Seal the lid of a resin vessel against 3 bar of air. The lid is flat underneath, and the vessel's rim is a flat ring from 190.5 to 216 mm diameter. Four M8 nuts, turned by hand without a spanner, press the lid down with about 1 kN each. The seal must stay with the lid when it is lifted off for filling, several times a week. It meets resin and its vapour at room temperature, but neither amine hardener nor ketone solvent. One is fitted to each vessel, 150 a year, plus spares.

Hand force is the limit: 4 kN in all. If the seal covered the whole rim, that force would spread over 8,100 mm² and barely squeeze it. I make it a narrow ring, 196 to 208 mm across. Its 3,800 mm² gets about 1 MPa, which should squeeze 3 mm of rubber by some 0.45 mm; the first vessel will show whether it does.

The ring lies 2.8 mm outside the rim's bore, so it doesn't hang into the resin, and 4 mm inside the outer edge.

FKM stands resin and its vapour; it would be wrong for amines or ketones, but those don't come here. The ring is cut by water jet from flat sheet, with no mould to pay for, and glued to the lid so that it lifts off with it. It must not be cut by laser: burnt FKM gives off hydrogen fluoride, which is poisonous and corrosive.

CAD program (OpenSCAD, mm):

```openscad
// Tank A gasket.

$fn = 360;

TANK_A_D = 200;
GASKET = 3;
eps = 0.01;

// Narrow, so that the eye nuts squeeze it by hand.
module tank_gasket(d) {
    difference() {
        cylinder(h = GASKET, d = d + 8);
        translate([0, 0, -eps])
            cylinder(h = GASKET + 2 * eps, d = d - 4);
    }
}

tank_gasket(TANK_A_D);
```
